One half of the split head of a pneumatic welding clamp. Datum: x = 0 at the cylinder joint, y = 0 on the rod axis, z = 0 on the parting plane.
- Pivot pin 14 x 32 mm, centred at (-148, 10, 0); 11 kN on this half.
- Lever: 12 mm plate swinging 105°, guided within 0.1 mm; its crank reaches radius 36, z = 11.
- Roller 22 x 12 mm from z = 6.25, axis y = -10.5, x = -175.7 to -121.2; 15.1 kN toward -y at the front.
- Slider 20 x 18 mm; its 10 mm cross pin stops at x = -91.
- Arm stop at (-142, 66), 2.9 kN over both halves.
- Cylinder: 30 mm pilot; M6 rods at y = ±32, z = 16.5.
- Side faces y = ±37.5: M8 at x = -88.5 and -56.5, 8 H7 at -72.5, z = 15.
- Broad face z = 27: M8 at (-80.5, -28.5), (-45.5, 28.5); 8 H7 on the other diagonal.
- Sensor arc 10 x 8.9 mm, radius 41 about (-49.5, -54.5).
- Weld spatter; 1,200 a year.

The roller decides the material. At 15.1 kN its line contact reaches about 2,080 MPa, so the track must be hard steel, and only about 7 mm of metal lies between it and the chin, too little for an insert. I take 42CrMo4, with the track hardened and ground in the shell itself. The ledge has a 3 mm radius at its root.

At 1,200 a year the shell is sand cast, with 1° of draft outside and 3° in the cored rooms, then milled where something fits. The slot floor is finished at 6.06 mm from the parting plane, 0.06 mm off the lever. The pivot seat is 9.9 mm deep below it: 11,000 / (14 x 9.9) = 79 MPa.

Ahead of the cross pin the slider's room is only 11 mm deep, so the pin meets its stop 2 mm beside the slider and hardly bends. Behind it the room goes down to 19 mm to save weight.

The part in build123d (millimetres):

```python
"""Upper shell."""

import math
from functools import cache
from build123d import *

SHELL_T = 27
LEAD = 0.4
DRAFT, POCKET_DRAFT = 1, 3
CAST_STOCK, CAST_FILLET = 2, 2.5
BEVEL_H, BEVEL_W, SEAM_EDGE, CAST_CORNER_R = 5, 4.6, 0.6, 3
HALF_W = 45
PIVOT = (-148, 10)
NOSE_R = 46
NOSE_X = PIVOT[0] - NOSE_R
CHIN_Y, CHIN_R = -17.5, 8
CHEEK_MID, CHEEK_X = (-164, -34.5), -131
BROW_X, BROW_Y = -113, 47
LUG_X, LUG_BACK_X, LUG_Y = -142, -126, 74
LUG_SLOPE_Y, LUG_TIP_Z = 52, 13.5
LUG_SEAT_Y, LUG_SEAT_R = 57, 1
PAD_X, PAD_L, PAD_Y, PAD_FLARE = -72.5, 55, 37.5, 4
PAD_PITCH, PAD_ROW, MOUNT_D = 32, 15, 8
FACE_X, FACE_Y = (-80.5, -45.5), 28.5
PAD_DEPTH, FACE_DEPTH = 11, dict(zip(FACE_X, (7, 11)))  # the front holes of the broad face end above the pad's
FACE_RUN_OUT = 2
FACE_TAPS = [(FACE_X[0], -FACE_Y), (FACE_X[1], FACE_Y)]
FACE_DOWELS = [(FACE_X[0], FACE_Y), (FACE_X[1], -FACE_Y)]
CROSS_HOLE, CROSS_HOLE_D = (-25.5, 33), 12
PANELS = [((-176.5, 9), 17, 26), ((-146.5, 34), 9, 24)]
PANEL_DEPTH, PANEL_R = 1, 3.5
SHELL_SCREW, SHELL_CBORE_D, SHELL_CBORE_DEPTH = 6, 10.5, 6
SHELL_CLEAR = 6.4
SHELL_SCREWS = {1: [(-119, -38), (-10.5, 39)], -1: [(-25.5, -34.5), (-106.5, 39.5)]}
DOWELS, DOWEL_D, DOWEL_L = [(-128, 42), (-36, -37)], 6, 16
DOWEL_SEAT, DOWEL_DEPTH = {1: DOWEL_D + 0.02, -1: DOWEL_D - 0.02}, {1: DOWEL_L / 2 + 1, -1: DOWEL_L / 2}
CRANK_R, LINK_L, TRACK_OFFSET, OVER_CENTRE = 27, 27, 20.5, 1.5
STROKE, OVERRUN = 54.5, (0.5, 1.5)
TRAVEL, TRAVEL_MID = STROKE + sum(OVERRUN), (STROKE + OVERRUN[1] - OVERRUN[0]) / 2
CRANK_Y = math.sqrt(LINK_L**2 - OVER_CENTRE**2) - TRACK_OFFSET
CRANK = (-math.sqrt(CRANK_R**2 - CRANK_Y**2), CRANK_Y)
CRANK_AT = (PIVOT[0] + CRANK[0], PIVOT[1] + CRANK[1])
FORK = (CRANK_AT[0] - OVER_CENTRE, PIVOT[1] - TRACK_OFFSET)
LEVER_T = 12
LINK_T = 12.4
SIDE_PLAY = 0.05
CLEVIS_T = 22
ROLLER_D = 22
ROLLER_W = 12
ROLLER_Z = LINK_T / 2 + SIDE_PLAY
PIVOT_D = 14
PIVOT_L = 32
PIVOT_SEAT, PIVOT_CLEAR, NUT_RECESS_D, NUT_RECESS_BEVEL, NUT_SEAT_Z = PIVOT_D + 0.02, 8.5, 19, 1, 20.5
LEVER_PLAY = 0.06
SLOT_Z = LEVER_T / 2 + LEVER_PLAY
SLOT_END_X, SHOE_WAY_X, SHOE_WAY_Y = -145, -91, -33
HUB_WAY = [(LUG_X, 52), (-131, 14)]
CLEVIS_ROOM_Z, CLEVIS_ROOM_R, CLEVIS_ROOM_ARC = CLEVIS_T / 2 + 0.3, (10.5, 37), (131, 275)
ROOM_R = 6.5
GROOVE_Z, GROOVE_PLAY = ROLLER_Z + ROLLER_W + 0.2, 0.15
TRACK_Y, TRACK_Z = FORK[1] - ROLLER_D / 2, ROLLER_Z + ROLLER_W
TRACK_ROOT_R, WASHER_WAY_W = 3, 20.5
ROD_ROOM_X, ROD_ROOM_W, ROD_ROOM_Z = (-104, -7), 40, 19
SOCKET_ROOM_L, SOCKET_ROOM_Y, SOCKET_ROOM_Z = 26, 18, 11
BROW_ROOM_X, BROW_ROOM_Y = (-128, -98), (8, 33)
GUIDE_X = -91
GUIDE_D = 10
GUIDE_PLAY = 0.2
COVER_X = -59.5
COVER_L = 89
COVER_W = 20
COVER_DEPTH = 2.5
COVER_GAP, COVER_BEVEL = 0.3, 1
RIVET_PITCH = 83
RIVET_D = 2.5
RIVET_DEPTH = SHELL_T - COVER_DEPTH - ROD_ROOM_Z + 1.5
GUARD_AT, GUARD_ANGLE = (-134, -43.8), 15
GUARD_T = 5
GUARD_SCREW, GUARD_SCREW_S, GUARD_ROW = 4, 7.5, 15.5
GUARD_SCREW_L = 12
GUARD_ALONG = Vector(-math.cos(math.radians(GUARD_ANGLE)), math.sin(math.radians(GUARD_ANGLE)), 0)
GUARD_PLANE = Plane(origin=GUARD_AT, x_dir=GUARD_ALONG, z_dir=Vector(0, 0, 1).cross(GUARD_ALONG))
STOP_Y = 66
STOP_T = 5.5
STOP_SCREW, STOP_SCREW_L, STOP_ROW = 4, 12, 11
SOCKET_W = 20
FLAG_L, FLAG_Y, FLAG_Z = 6, -27, (-6, -0.5)
CAP_W = 78
FRONT_T = 16
PILOT_D, PILOT_L, PILOT_PLAY = 30, 5, 0.15
PORT_D = 13.157
PORT_CORE = 11.8
FITTING_ROOM_D = 21  # clears a G1/4 fitting's 17 mm hexagon
TIE_D, TIE_Y, TIE_Z = 6, 32, 16.5
TIE_IN = 9
ROD_THREAD = 12
ROD_PITCH = 1.25
BLOCK_X = -13.5
BLOCK_Y = -43
BLOCK_W = 18
BLOCK_SEAT_X = BLOCK_X - BLOCK_W / 2 - 0.2
BLOCK_SCREW = 5
BLOCK_SCREW_L = 25
BLOCK_SCREW_X = -9.5
BLOCK_SCREW_Z = -4
BLOCK_CBORE_DEPTH = 1.5
CARRIER_AT = (-49.5, -54.5)
CARRIER_R = 41
CARRIER_W = 10
CARRIER_ARC = 140
CARRIER_PLAY = 0.3
CHANNEL_Z = 9
SIGNAL_CLOSED, SIGNAL_OPEN = 1, 1.5
COIL_X = (STROKE + FLAG_L - SIGNAL_CLOSED - SIGNAL_OPEN) / 2
FLAG_X = CARRIER_AT[0] - COIL_X - SIGNAL_CLOSED
FLAG_ROOM_PLAY, FLAG_ROOM_R = 1.5, 4.5
PITCH = {2.5: 0.45, 4: 0.7, 5: 0.8, 6: 1, 8: 1.25, 10: 1.5}
CORE = {4: 3.3, 5: 4.2, 6: 5, 8: 6.8, 10: 8.5, ROD_THREAD: 10.8, PORT_D: PORT_CORE}
POINT = 0.3
REAM_UNDER, REAM_SHORT = 0.2, 0.8


def turned(*profile):
    """A solid of revolution about Z from (radius, z) corners."""
    with BuildPart() as part:
        with BuildSketch(Plane.XZ):
            with BuildLine():
                Polyline(*profile, close=True)
            make_face()
        revolve(axis=Axis.Z)
    return part.part


def drilled_depth(d, depth):
    """How deep the core drill of a blind thread goes."""
    return depth + 2 * PITCH.get(d, ROD_PITCH) + 0.2


def blind_tap(d, depth, drilled=None, lead=LEAD):
    drilled, r, core = drilled or drilled_depth(d, depth), d / 2, CORE[d] / 2
    add(turned((0, 0), (r + lead, 0), (r, -lead), (r, -depth), (core, -depth), (core, -drilled), (0, -drilled - POINT * CORE[d])), mode=Mode.SUBTRACT)


def blind_ream(d, depth):
    r, core, drilled = d / 2, (round(d, 1) - REAM_UNDER) / 2, depth + REAM_SHORT
    add(turned((0, 0), (r + LEAD, 0), (r, -LEAD), (r, -depth), (core, -depth), (core, -drilled), (0, -drilled - POINT * 2 * core)), mode=Mode.SUBTRACT)


def blind_drill(d, depth):
    add(turned((0, 0), (d / 2, 0), (d / 2, -depth), (0, -depth - POINT * d)), mode=Mode.SUBTRACT)


def bore(d, depth, lead=LEAD, far_lead=0):
    """A flat-ended or through hole with a lead-in."""
    r = d / 2
    mouth = [(r + lead, 0), (r, -lead)] if lead else [(r, 0)]
    end = [(r, far_lead - depth), (r + far_lead, -depth)] if far_lead else [(r, -depth)]
    add(turned((0, 0), *mouth, *end, (0, -depth)), mode=Mode.SUBTRACT)


def facing(way, *points):
    """Places whose Z points out of a face."""
    return Locations(*[Plane(origin=p, z_dir=way).location for p in points])


def outline(*corners):
    """A face from (x, y) or (x, y, radius) corners."""
    with BuildSketch() as sketch:
        with BuildLine():
            Polyline(*[c[:2] for c in corners], close=True)
        make_face()
        for x, y, r in [c for c in corners if len(c) == 3]:
            fillet(sketch.vertices().sort_by_distance((x, y, 0))[0], r)
    face = sketch.face()
    return face if face.normal_at().Z > 0 else -face


def arc_slot(centre, radius, start, end, width):
    with BuildSketch() as sketch:
        with BuildLine(mode=Mode.PRIVATE) as middle:
            CenterArc(centre, radius, start, end - start)
        SlotArc(middle.edge(), width)
    face = sketch.face()
    return face if face.normal_at().Z > 0 else -face


def raised(face, z):
    return face.moved(Location((0, 0, z)))


@cache
def shell_outline():
    pad_front, pad_rear, pad_cast = PAD_X - PAD_L / 2 + 0.5, PAD_X + PAD_L / 2 - 0.5, PAD_Y + CAST_STOCK
    crown, lug_cast, brow_end = PIVOT[1] + NOSE_R, LUG_X - CAST_STOCK, PAD_X - PAD_L / 2 + CAST_STOCK
    with BuildSketch() as sketch:
        with BuildLine():
            Polyline((CHEEK_X, -HALF_W), (pad_front - PAD_FLARE, -HALF_W), (pad_front, -pad_cast), (pad_rear, -pad_cast), (pad_rear + PAD_FLARE, -HALF_W),
                     (CAST_STOCK, -HALF_W), (CAST_STOCK, HALF_W), (pad_rear + PAD_FLARE, HALF_W), (pad_rear, pad_cast), (brow_end + PAD_FLARE, pad_cast),
                     (brow_end, BROW_Y), (BROW_X, BROW_Y), (LUG_BACK_X, LUG_Y), (lug_cast, LUG_Y), (lug_cast, crown), (PIVOT[0], crown))
            CenterArc(PIVOT, NOSE_R, 90, 90)
            Line((NOSE_X, PIVOT[1]), (NOSE_X, CHIN_Y))
            ThreePointArc((NOSE_X, CHIN_Y), CHEEK_MID, (CHEEK_X, -HALF_W))
        make_face()
        fillet(sketch.vertices().sort_by_distance((NOSE_X, CHIN_Y, 0))[0], CHIN_R)
    return sketch.face()


@cache
def shell_section(inset):
    """The outline, drawn in all round; the corners beside the pads are rounded."""
    rim = shell_outline().outer_wire()
    with BuildSketch() as sketch:
        add(Face(rim.offset_2d(-inset, kind=Kind.INTERSECTION) if inset else rim))
        corners = [(PAD_X + k * ((PAD_L + inset) / 2 + PAD_FLARE), way * (HALF_W - inset)) for k in (-1, 1) for way in (-1, 1)]
        fillet([sketch.vertices().sort_by_distance((*at, 0))[0] for at in corners], CAST_CORNER_R)
    return sketch.face()


@cache
def shell_casting(stock=0):
    """The shell's outside; stock is what lies on its seam and broad face as it leaves the sand."""
    lean, shoulder = math.tan(math.radians(DRAFT)), SHELL_T - BEVEL_H
    seam = [(-stock, -stock * lean)] if stock else [(0, SEAM_EDGE), (SEAM_EDGE, SEAM_EDGE * lean)]
    levels = [*seam, (shoulder, shoulder * lean), (SHELL_T + stock, shoulder * lean + BEVEL_W * (1 + stock / BEVEL_H))]
    fall = (SHELL_T - LUG_TIP_Z) / (LUG_Y - LUG_SLOPE_Y)
    with BuildPart() as casting:
        loft([raised(shell_section(inset), z) for z, inset in levels], ruled=True)
        split(bisect_by=Plane(origin=(0, LUG_SLOPE_Y, SHELL_T), z_dir=(0, fall, 1)), keep=Keep.BOTTOM)
    return casting.part


def cored(corners, depth, stock):
    """A drafted and filleted room that opens on the seam."""
    rim = outline(*[(*c, ROOM_R - 1) for c in corners]).outer_wire()
    with BuildPart() as room:
        mouth = Face(rim.offset_2d(stock * math.tan(math.radians(POCKET_DRAFT))) if stock else rim)
        extrude(raised(mouth if mouth.normal_at().Z > 0 else -mouth, -stock), depth + stock, taper=POCKET_DRAFT)
        fillet(room.edges().group_by(Axis.Z)[-1], CAST_FILLET)
    return room.part


@cache
def rod_rooms(stock=0):
    """The cored room of the slider's socket and the rod, which runs on under the brow to save weight.
    Ahead of the guide pin it is shallow, so that the pin meets its stop close beside the slider."""
    (front, rear), half, (brow_front, brow_rear), (near, far) = ROD_ROOM_X, ROD_ROOM_W / 2, BROW_ROOM_X, BROW_ROOM_Y
    deep = [(GUIDE_X, -half), (rear, -half), (rear, half), (brow_rear, half), (brow_rear, far), (brow_front, far), (brow_front, near), (GUIDE_X, near)]
    shallow = [(front, -half), (front + SOCKET_ROOM_L, -half), (front + SOCKET_ROOM_L, SOCKET_ROOM_Y), (front, SOCKET_ROOM_Y)]
    return cored(deep, ROD_ROOM_Z, stock), cored(shallow, SOCKET_ROOM_Z, stock)


@cache
def lever_slot():
    out, (heel, hub) = NOSE_X - 16, HUB_WAY
    return outline((out, -HALF_W - 10), (SLOT_END_X, -HALF_W - 10), (SLOT_END_X, SHOE_WAY_Y), (SHOE_WAY_X, SHOE_WAY_Y, ROOM_R),
                   (SHOE_WAY_X, hub[1], ROOM_R), hub, (*heel, ROOM_R), (LUG_X, LUG_Y + 10), (out, LUG_Y + 10))


@cache
def clevis_room():
    inner, outer = CLEVIS_ROOM_R
    return arc_slot(PIVOT, (inner + outer) / 2, *CLEVIS_ROOM_ARC, outer - inner)


@cache
def groove(width, stock=0):
    """A slot along the roller's path, with the track as its near side; stock is left on the track."""
    with BuildSketch() as sketch:
        with Locations((FORK[0] + TRAVEL_MID, TRACK_Y + (width + stock) / 2)):
            SlotCenterToCenter(TRAVEL, width - stock)
    return sketch.face()


def roller_groove(stock=0):
    return groove(ROLLER_D + GROOVE_PLAY, stock)


def washer_way():
    """The deep part of the groove. Its round corner is the root of the ledge that takes the toggle's force, on a track that is hardened and ground."""
    with BuildPart() as way:
        extrude(groove(WASHER_WAY_W), TRACK_Z + TRACK_ROOT_R, dir=(0, 0, 1))
        fillet(way.edges().group_by(Axis.Z)[-1], TRACK_ROOT_R)
    return way.part


@cache
def carrier_channel():
    return arc_slot(CARRIER_AT, CARRIER_R, 0, CARRIER_ARC, CARRIER_W + 2 * CARRIER_PLAY)


FLAG_ROOM_Z = FLAG_ROOM_PLAY - FLAG_Z[0]


@cache
def flag_room():
    front, rear, near = FLAG_X - FLAG_ROOM_R, FLAG_X + FLAG_L + STROKE + FLAG_ROOM_R, FLAG_Y - FLAG_ROOM_PLAY
    return outline((front, near, FLAG_ROOM_R), (rear, near, FLAG_ROOM_R), (rear, -SOCKET_W / 2, FLAG_ROOM_R), (front, -SOCKET_W / 2, FLAG_ROOM_R))


@cache
def guide_slot():
    """The guide pin stops on its front end when the clamp is shut."""
    with BuildSketch() as sketch:
        with Locations((GUIDE_X - GUIDE_D / 2, 0)):
            SlotOverall(GUIDE_D + STROKE + OVERRUN[1], GUIDE_D + GUIDE_PLAY, align=(Align.MIN, Align.CENTER))
    return sketch.face()


@cache
def cover_outline(grow=0):
    with BuildSketch() as sketch:
        SlotOverall(COVER_L + 2 * grow, COVER_W + 2 * grow)
    return sketch.face()


@cache
def panels():
    with BuildSketch() as sketch:
        for at, length, width in PANELS:
            with Locations(at):
                RectangleRounded(length, width, PANEL_R)
    return sketch.sketch


def lug_seat():
    return outline((LUG_X - 20, LUG_SEAT_Y), (LUG_X, LUG_SEAT_Y, LUG_SEAT_R), (LUG_X, LUG_Y + 10), (LUG_X - 20, LUG_Y + 10))


RIVETS = [(COVER_X + k * RIVET_PITCH / 2, 0) for k in (-1, 1)]
GUARD_HOLE = Vector(*GUARD_AT) + GUARD_ALONG * GUARD_SCREW_S
GUARD_TAP, STOP_TAP, TIE_TAP = GUARD_SCREW_L - GUARD_T + 1.2, STOP_SCREW_L - STOP_T + 1.2, TIE_IN + 2
BLOCK_TAP = BLOCK_SCREW_L - BLOCK_W + BLOCK_CBORE_DEPTH + 1.3
SENSOR_ROOMS = {1: (carrier_channel, CHANNEL_Z), -1: (flag_room, FLAG_ROOM_Z)}
side = 1

with BuildPart() as part:
    add(shell_casting())
    # machined outside faces
    split(bisect_by=Plane.YZ, keep=Keep.BOTTOM)
    split(bisect_by=GUARD_PLANE, keep=Keep.BOTTOM)
    with Locations((PAD_X, -PAD_Y - 10, 0), (PAD_X, PAD_Y + 10, 0)):
        Box(PAD_L, 20, 3 * SHELL_T, mode=Mode.SUBTRACT)
    with Locations((BLOCK_SEAT_X, BLOCK_Y, 0)):
        Box(2 * BLOCK_W, 10, 3 * SHELL_T, align=(Align.MIN, Align.MAX, Align.CENTER), mode=Mode.SUBTRACT)
    with facing((0, -1, 0), (FRONT_T / 2, -HALF_W, 0)):
        bore(FITTING_ROOM_D, HALF_W - CAP_W / 2, 0)
    extrude(lug_seat(), SHELL_T, mode=Mode.SUBTRACT)
    # rooms of the mechanism
    add([*rod_rooms(), washer_way()], mode=Mode.SUBTRACT)
    for room, depth in ((lever_slot, SLOT_Z), (clevis_room, CLEVIS_ROOM_Z), (roller_groove, GROOVE_Z), (guide_slot, SHELL_T), SENSOR_ROOMS[side]):
        extrude(room(), depth, dir=(0, 0, 1), mode=Mode.SUBTRACT)
    with facing((1, 0, 0), (0, 0, 0)):
        bore(PILOT_D + PILOT_PLAY, 2 * PILOT_L)
    with facing((0, 0, -1), (*PIVOT, SLOT_Z)):
        bore(PIVOT_SEAT, PIVOT_L / 2 - SLOT_Z)
    with facing((0, 0, -1), *[(*p, 0) for p in DOWELS]):
        blind_ream(DOWEL_SEAT[side], DOWEL_DEPTH[side])
    # broad face
    with Locations((*PIVOT, SHELL_T)):
        bore(NUT_RECESS_D, SHELL_T - NUT_SEAT_Z, NUT_RECESS_BEVEL)
        bore(PIVOT_CLEAR, SHELL_T, 0)
    with Locations(*[(*p, SHELL_T) for p in SHELL_SCREWS[side]]):
        CounterBoreHole(SHELL_CLEAR / 2, SHELL_CBORE_D / 2, SHELL_CBORE_DEPTH)
    with Locations(*[(*p, SHELL_T) for p in SHELL_SCREWS[-side]]):
        bore(SHELL_SCREW, SHELL_T, LEAD, LEAD)
    with Locations((*CROSS_HOLE, SHELL_T)):
        bore(CROSS_HOLE_D, SHELL_T)
    for x, y in FACE_TAPS:
        with Locations((x, y, SHELL_T)):
            blind_tap(MOUNT_D, FACE_DEPTH[x], FACE_DEPTH[x] + FACE_RUN_OUT)
    for x, y in FACE_DOWELS:
        with Locations((x, y, SHELL_T)):
            blind_ream(MOUNT_D, FACE_DEPTH[x])
    extrude(raised(panels(), SHELL_T), -PANEL_DEPTH, mode=Mode.SUBTRACT)
    extrude(cover_outline(COVER_GAP).moved(Location((COVER_X, 0, SHELL_T))), -COVER_DEPTH, mode=Mode.SUBTRACT)
    extrude(cover_outline(COVER_GAP + COVER_BEVEL).moved(Location((COVER_X, 0, SHELL_T))), -COVER_BEVEL, taper=45, mode=Mode.SUBTRACT)
    with Locations(*[(*p, SHELL_T - COVER_DEPTH) for p in RIVETS]):
        blind_drill(RIVET_D, RIVET_DEPTH)
    # edges
    for way in (-1, 1):
        with facing((0, way, 0), *[(PAD_X + k * PAD_PITCH / 2, way * PAD_Y, PAD_ROW) for k in (-1, 1)]):
            blind_tap(MOUNT_D, PAD_DEPTH)
        with facing((0, way, 0), (PAD_X, way * PAD_Y, PAD_ROW)):
            blind_ream(MOUNT_D, PAD_DEPTH)
    with facing((1, 0, 0), (0, -TIE_Y, TIE_Z), (0, TIE_Y, TIE_Z)):
        blind_tap(TIE_D, TIE_TAP)
    with facing(GUARD_PLANE.z_dir, GUARD_HOLE + Vector(0, 0, GUARD_ROW)):
        blind_tap(GUARD_SCREW, GUARD_TAP)
    with facing((-1, 0, 0), (LUG_X, STOP_Y, STOP_ROW)):
        blind_tap(STOP_SCREW, STOP_TAP)
    if side < 0:
        with facing((0, -1, 0), (BLOCK_SCREW_X, BLOCK_Y, -BLOCK_SCREW_Z)):
            blind_tap(BLOCK_SCREW, BLOCK_TAP)

result = part.part
```
